Design the screw closure for a small reagent bottle that is opened and shut by hand many times.

Take the bottle's lip as datum, measuring down. The mouth is a 14 mm bore with a 45° seat that opens to 15 mm at the lip. The lip is 17.5 mm across outside. The right-hand thread has a 19.7 mm crest, 17.5 mm root and 3.175 mm pitch, and is at full height from 1.2 to 9.7 mm. A 23.8 mm flange begins at 14.3 mm; stay at least 2 mm clear of it.

Fingers apply 1 N·m, and 1.36 N·m at worst. On a wet neck that becomes 475 N of thrust. The cap must come free within three turns and hold 14 kPa with the bottle inverted. It meets dilute acids, bases and alcohols, and is autoclaved at 121 °C, unscrewed. Nothing in it may soak up the sample. Yearly need: 500,000, at low cost.

A liner could soak up reagent, so the seal is part of the cap: one injection moulding in medical polypropylene, which also stands the autoclave. A ring hangs from the top. Its taper grows to 14.2 mm and squeezes 0.1 mm a side into the bore; above that a 45° cone closes on the seat and stops the cap. If the cap is forced, the channel floor lands on the lip after another 0.2 mm.

The thrust passes from the top into the skirt through a 1 mm corner radius. This is the weak spot: I estimate 28 MPa there at 475 N, near yield, so it needs a test.

Stripping a 1.1 mm deep thread off its core would stretch it by 12%, so the core unscrews, and eight square-ended notches under the rim hold the cap meanwhile. The thread frees in 2.7 turns. Thirty-six drafted flutes give grip, and a dimple sinks the gate mark. The rim ends more than 3 mm above the flange.

The model, in build123d:

```python
"""Cap, measured up from its rim; the bottle's lip is at 11.1 when the cap is tight.

SHOULDER_Z, LIP_Z and CAP_Z are heights above the bottle's base.
"""

from math import radians, tan
from build123d import *

SHOULDER_Z = 61.8
THREAD_D = 19.9  # the neck's crest is 19.7 and the cap's groove 20.1; both are drawn plain at one size
FINISH_H = 19.2  # shoulder to lip
BORE_D = 14  # straight from seat to shoulder, as the core rod moulds it
SEAT_H = 0.5  # 45 degree seat in the mouth
SEAT_D = BORE_D + 2 * SEAT_H
LIP_Z = SHOULDER_Z + FINISH_H
CAP_Z = 69.9
CAP_H = 14.5
CAP_D = 23.2
CROWN = 0.5
EDGE_R = 1.8
DRAFT = 0.6
RIM_D = 24
RIM_H = 1.9
RIM_DRAFT = 3
RIM_SLOPE = 35
FLUTES = 36
FLUTE_DEPTH = 0.6
FLUTE_ANGLE = 110
FLUTE_R = 0.6
DIMPLE_D = 5
DIMPLE_DEPTH = 0.4
BEAD_W = 0.4
BEAD_H = 0.15
GATE_D = 1  # the pip left in the dimple
NOTCHES = 8  # ratchet notches under the rim: their square ends hold the cap while its core unscrews
NOTCH_ARC = 18
NOTCH_D = 23
NOTCH_H = 0.8
NOTCH_RAMP = 45
CEILING = 12.4
CORNER_R = 1  # carries the seat's thrust from the top into the skirt
LEAD_IN = 0.5  # unbroken, above the notches
RING_D = 15.6  # root of the seal ring's cone, which covers the whole seat
RING_BORE = 12.4
RING_TIP_D = 13.7
RING_REACH = 2  # into the mouth
RING_DRAFT = 0.6
RING_R = 0.5  # at the ring's inner root
SQUEEZE = 0.1  # of the ring in the bore, a side
PRELOAD = 0.1  # travel past seating, taken up by the spring of top and lip
CHANNEL = LIP_Z - CAP_Z - PRELOAD + (RING_D - SEAT_D) / 2  # its floor stands 0.2 over the lip and stops an overtightened cap
MOUTH_D = THREAD_D + 2 * LEAD_IN
THREAD_IN = NOTCH_H + LEAD_IN


def slope(degrees):
    return tan(radians(degrees))


lip = LIP_Z - CAP_Z - PRELOAD
tip = lip - RING_REACH
seal_r, seal_z = BORE_D / 2 + SQUEEZE, lip - SEAT_H + SQUEEZE
lean = (CEILING - tip) * slope(RING_DRAFT)
rim_r = RIM_D / 2 - RIM_H * slope(RIM_DRAFT)
with BuildPart() as flute:
    with BuildSketch(Plane.XY.offset(RIM_H)) as vee:
        with Locations((CAP_D / 2 - FLUTE_DEPTH, 0)):
            Polygon((0, 0), (1, -slope(FLUTE_ANGLE / 2)), (1, slope(FLUTE_ANGLE / 2)), align=None)
        fillet(vee.vertices().sort_by(Axis.X)[0], FLUTE_R)
    extrude(amount=CAP_H, dir=(-slope(DRAFT), 0, 1))
with BuildPart() as notch:
    with BuildSketch(Plane.XZ):
        Rectangle(NOTCH_D / 2, NOTCH_H, align=Align.MIN)
    revolve(axis=Axis.Z, revolution_arc=NOTCH_ARC)
    split(bisect_by=Plane.XZ.rotated((NOTCH_RAMP - 90, 0, 0)), keep=Keep.BOTTOM)
with BuildPart() as cap:
    with BuildSketch(Plane.XZ) as shell:
        # Crowned top with its gate dimple, and the skirt
        with BuildLine():
            pip = Polyline((0, CAP_H), (GATE_D / 2, CAP_H), (GATE_D / 2, CAP_H - DIMPLE_DEPTH))
            dish = TangentArc(pip @ 1, (DIMPLE_D / 2, CAP_H), tangent=(1, 0))
            bead = SagittaArc(dish @ 1, dish @ 1 + (BEAD_W, 0), BEAD_H)
            top = TangentArc(bead @ 1, (CAP_D / 2 - (CAP_H - RIM_H) * slope(DRAFT), CAP_H - CROWN), tangent=(1, 0))
            skirt = Polyline(top @ 1, (CAP_D / 2, RIM_H), (THREAD_D / 2, RIM_H), (THREAD_D / 2, CHANNEL))
            # Seal ring: its taper wedges into the bore, then its cone closes on the seat and stops the cap
            ring = Polyline(skirt @ 1, (RING_D / 2, CHANNEL), (seal_r, seal_z), (RING_TIP_D / 2, tip),
                            (RING_BORE / 2, tip), (RING_BORE / 2 - lean, CEILING))
            Polyline(ring @ 1, (0, CEILING), pip @ 0)
        make_face()
        for corner, radius in ((top @ 1, EDGE_R), (skirt @ 1, CORNER_R), (ring @ 1, RING_R)):
            fillet(shell.vertices().sort_by_distance(corner)[0], radius)
    revolve(axis=Axis.Z)
    with PolarLocations(0, FLUTES, start_angle=180 / FLUTES):
        add(flute.part, mode=Mode.SUBTRACT)
    # Smooth rim, on whose slope the flutes end
    with BuildSketch(Plane.XZ):
        Polygon((MOUTH_D / 2, NOTCH_H), (MOUTH_D / 2, 0), (RIM_D / 2, 0), (rim_r, RIM_H),
                (THREAD_D / 2, RIM_H + (rim_r - THREAD_D / 2) * slope(RIM_SLOPE)), (THREAD_D / 2, THREAD_IN), align=None)
    revolve(axis=Axis.Z)
    with PolarLocations(0, NOTCHES, start_angle=180 / NOTCHES - NOTCH_ARC / 2):
        add(notch.part, mode=Mode.SUBTRACT)

result = cap.part
```
